The electronics bay of a spray drone needs a removable roof that keeps out rain and water jets and carries a 0.2 kg washing controller through 3 g landings. Measured from mid-body and from the bay's rim (z = 0, x to the tail), the rim's corners lie at (−136, ±38), (−119, ±59), (−80, ±64), (−42, ±67), (100, ±67) and (116, ±40), and six posts for 2.9 mm screws with 5.5 mm heads end at z = 8, at (−123.5, ±43.5), (−30, ±54) and (94, ±53). The controller comes off for service and takes M3 screws at (−68, ±50) and (55, ±50); camera modules of 60 × 14 × 9 mm look up at x = −115 and backward at z = 9, and a 12 mm beacon (82, 0), a 12 mm button (−94, −22) and a 12 × 7 mm socket (−27, 22) come through the top, on 600 aircraft a year.

A shell with this many openings and bosses suits moulding. I take PC-ABS in a V0 grade, since it closes over live electronics, and paint it.

The bosses land on the posts at z = 8 while the rim stops 1.7 mm above the bay's rim. The screws therefore cannot crush the foam seal that goes between. Their heads sit in 6.4 mm wells below the roof, which lies at z = 26 and leaves depth for the camera module under it. The wells collect rain, and the 3.2 mm screw holes in their floors open inside the foam seal: past bare heads, water would creep over the posts into the bay. A rubber washer of 6 × 3 × 1 mm therefore goes under each of the six heads, and the well round it keeps it from squeezing out. Above the 2 mm floor it takes another 1 mm of the screw, so a 9.5 mm screw still reaches 6.5 mm into its post.

Walls are 2 mm and lean in by 2° for the mould; near the top they slope in by another 7.4 mm to the roof. Four 8 mm bosses hold threaded inserts for the controller, because it comes off for service and plastic threads would wear.

The beacon, button, socket and upward camera openings draw with the mould. The rear camera's windows and two 6 mm breather holes need slides.

The part in build123d (millimetres):

```python
"""Top cover. The bay's rim, z = 0 in the brief, lies at z = 112 here."""

import math
from functools import cache
from build123d import *

CUT, ADD = Mode.SUBTRACT, Mode.ADD
CLEAR = {2: 2.4, 2.5: 2.9, 3: 3.4, 4: 4.5}
UP, DOWN = (0, 0, 1), (0, 0, -1)


def tan(angle):
    return math.tan(math.radians(angle))


def both(half):
    """A list of points or corners on the +y side, closed by its mirror image."""
    return [*half, *[(x, -y, *rest) for x, y, *rest in reversed(half)]]


BELLY_Z = -20
FRAME_WALL = 2.5
WELL_D = 6.4
WELL_BOSS_D = 10.4
INSERT_D = 4
INSERT_L = 6
INSERT_BOSS_D = 8
DOWN_EYE_X, CHIN_Z, DOWN_BEACON_AT = -110, -27, (-82, -16)  # camera and beacon under the body; this part has no openings for them
SHELL_WALL = 2
SHELL_DRAFT = 1
TRAY_Z = 106
RIM_Z = 112
GASKET_GAP = 1.7
BULKHEAD_X = -42
HEAD_PLAN = both([(-133, 34, 8), (-116, 55, 10), (-80, 61, 20), (BULKHEAD_X, 64, 5)])
TRAY_PLAN = both([(-136, 38, 12), (-119, 59, 14), (-80, 64, 40), (-42, 67, 40), (100, 67, 12), (116, 40, 12)])
EAVE_Z, ROOF_Z, ROOF_TUCK = 130, 138, 8
FLUTES = both([(-123.5, 43.5)])
COVER_SCREWS, COVER_SEAT = FLUTES + both([(-30, 54), (94, 53)]), 120
FRONT_EYE_Z = 95
SIDE_EYE_Z = 72
REAR_EYE_Z = 121
UP_EYE_X = -115
TOP_BEACON_X = 82
BREATHERS, BREATHER_Z, BREATHER_D = (-14, -1), 121, 6
EYE_SCREWS = [(-8, 0), (8, 0)]
EYE_WINDOWS = [(-23, 8), (23, 8), (-15, 4), (15, 4)]  # x and diameter of the stereo lenses, the ranger's sender and its receiver
BEACON_D = 12
BUTTON_AT = (-94, -22)
BUTTON_D = 12
PORT_AT = (-27, 22)
PORT_NOSE = (12, 7)
CARRIER_SCREWS = both([(-68, 50), (55, 50)])


def outline(corners, z=0, inset=0):
    """The face inside clockwise corners (x, y, radius) at height z, drawn in by inset."""
    points, arcs = [Vector(x, y, z) for x, y, _ in corners], []
    for k, point in enumerate(points):
        come, go = (point - points[k - 1]).normalized(), (points[(k + 1) % len(points)] - point).normalized()
        first, second = come.cross(Vector(UP)), go.cross(Vector(UP))
        convex = 1 if come.cross(go).Z < 0 else -1
        r = convex * max(corners[k][2] - convex * inset, 0.5)
        centre = point + (first + second) * ((inset + r) / (1 + first.dot(second)))
        arcs.append([centre - way * r for way in (first, (first + second).normalized(), second)])
    edges = [e for k, arc in enumerate(arcs) for e in (Edge.make_line(arcs[k - 1][2], arc[0]), Edge.make_three_point_arc(*arc))]
    return Face(Wire(edges))


def drafted(face, rise, angle):
    """A level face extruded up or down, with its sides leaning in by the angle."""
    prism = Solid.extrude(face, (0, 0, rise))
    sides = [f for f in prism.faces() if abs(f.normal_at().Z) < 0.5]
    return prism.draft(sides, Plane(face.center(), z_dir=(0, 0, rise)), angle) if angle else prism


def skin(plan, levels, mode=ADD):
    """A body on one plan, through levels (z, inset)."""
    for pair in zip(levels, levels[1:]):
        (z0, wide), (z1, narrow) = sorted(pair, key=lambda level: level[1])
        add(drafted(outline(plan, z0, wide), z1 - z0, math.degrees(math.atan2(narrow - wide, abs(z1 - z0)))), mode=mode)


def blend(body, radius, *levels):
    """Rounds the edges that lie at these heights."""
    fillet([edge for edge in body.edges() if any(abs(edge.center().Z - z) < 0.01 for z in levels)], radius)


def pegs(points, z0, z1, d, draft=0, mode=ADD, at=Location()):
    """Round bosses or holes, d across at z0 and narrowing toward z1."""
    high, toward = abs(z1 - z0), UP if z1 > z0 else DOWN
    bases = [Plane((x, y, z0), x_dir=(1, 0, 0), z_dir=toward) for x, y in points]
    add([at * (Solid.make_cone(d / 2, d / 2 - high * tan(draft), high, base) if draft else Solid.make_cylinder(d / 2, high, base))
         for base in bases], mode=mode)


def peg(z0, z1, d, draft=0, mode=ADD, at=Location()):
    pegs([(0, 0)], z0, z1, d, draft, mode, at)


def slab(xs, ys, zs, draft=0, mode=ADD, at=Location()):
    """A rib, pad or window between pairs of limits (a single number: so far to each side), narrowing from the first z to the second."""
    (x0, x1), (y0, y1), (z0, z1) = [v if isinstance(v, tuple) else (-v, v) for v in (xs, ys, zs)]
    foot = Face(Wire.make_polygon([(x0, y0, z0), (x1, y0, z0), (x1, y1, z0), (x0, y1, z0)]))
    rib = drafted(foot, z1 - z0, draft)
    add([place * rib for place in (at if isinstance(at, list) else [at])], mode=mode)


def facing(origin, out, along):
    """A place whose z points along out and whose x along along."""
    return Location(Plane(origin, x_dir=along, z_dir=out))


def on_wall(plan, edge, z, inset, lean, offset=0):
    """A place on the wall that follows a corner of the plan: z out of the wall, x level, y up."""
    a, b = Vector(*plan[edge][:2], z), Vector(*plan[(edge + 1) % len(plan)][:2], z)
    along = (a - b).normalized()
    out = along.cross(Vector(UP))
    return facing((a + b) / 2 - out * inset + along * offset, out + Vector(0, 0, tan(lean)), along)


def in_head(edge, z, offset=0):
    return on_wall(HEAD_PLAN, edge, z, SHELL_WALL + (TRAY_Z - z) * tan(SHELL_DRAFT), -SHELL_DRAFT, offset)


def in_cover(edge, z, offset=0):
    return on_wall(TRAY_PLAN, edge, z, SHELL_WALL + (z - RIM_Z - GASKET_GAP) * tan(2), 2, offset)


FLIP = Rot(X=180)
EYES = {"front": in_head(7, FRONT_EYE_Z), "left": in_head(5, SIDE_EYE_Z) * Rot(Z=90), "right": in_head(1, SIDE_EYE_Z) * Rot(Z=90),
        "up": Pos(UP_EYE_X, 0, ROOF_Z - SHELL_WALL) * Rot(Z=90), "rear": in_cover(5, REAR_EYE_Z),
        "down": Pos(DOWN_EYE_X, 0, CHIN_Z + FRAME_WALL) * FLIP * Rot(Z=90)}
BEACONS = [Pos(TOP_BEACON_X, 0, ROOF_Z - SHELL_WALL), Pos(*DOWN_BEACON_AT, BELLY_Z + FRAME_WALL) * FLIP]
BREATHER_SEATS = [in_cover(7, BREATHER_Z, x - (TRAY_PLAN[3][0] + TRAY_PLAN[4][0]) / 2) for x in BREATHERS]


def eye_holes(at):
    for x, d in EYE_WINDOWS:
        pegs([(x, 0)], -0.5, 4, d + 0.3, mode=CUT, at=at)
    pegs(EYE_SCREWS, -0.5, 4, CLEAR[2], mode=CUT, at=at)


@cache
def cover_room():
    rim, eave = RIM_Z + GASKET_GAP, EAVE_Z - 0.8
    with BuildPart() as room:
        skin(TRAY_PLAN, [(rim, SHELL_WALL), (eave, SHELL_WALL + (eave - rim) * tan(2)), (ROOF_Z - SHELL_WALL, ROOF_TUCK + 0.9)])
        blend(room, 2, eave, ROOF_Z - SHELL_WALL)
        pegs(COVER_SCREWS, COVER_SEAT, ROOF_Z, WELL_BOSS_D - 0.4, -1, CUT)
        pegs(CARRIER_SCREWS, ROOF_Z - INSERT_L - 3, ROOF_Z, INSERT_BOSS_D, -1, CUT)
    return room.part


rim = RIM_Z + GASKET_GAP
with BuildPart() as cover:
    skin(TRAY_PLAN, [(rim, 0), (EAVE_Z, (EAVE_Z - rim) * tan(2)), (ROOF_Z, ROOF_TUCK)])
    blend(cover, 4, EAVE_Z, ROOF_Z)
    add(cover_room(), mode=CUT)
    pegs(COVER_SCREWS, COVER_SEAT + SHELL_WALL, ROOF_Z + 1, WELL_D, -1, CUT)
    pegs(COVER_SCREWS, COVER_SEAT, COVER_SEAT + SHELL_WALL, 3.2, mode=CUT)  # sealed by a rubber washer under each head
    pegs(CARRIER_SCREWS, ROOF_Z, ROOF_Z - INSERT_L - 1.5, INSERT_D, mode=CUT)
    eye_holes(EYES["up"])
    eye_holes(EYES["rear"])
    peg(0, 4, BEACON_D + 0.2, mode=CUT, at=BEACONS[0])
    pegs([BUTTON_AT], ROOF_Z - SHELL_WALL, ROOF_Z, BUTTON_D + 0.2, mode=CUT)
    slab(PORT_NOSE[0] / 2 + 0.1, PORT_NOSE[1] / 2 + 0.1, (ROOF_Z - SHELL_WALL, ROOF_Z), mode=CUT, at=Pos(*PORT_AT))
    for seat in BREATHER_SEATS:
        peg(-0.5, 3, BREATHER_D, mode=CUT, at=seat)

result = cover.part
```
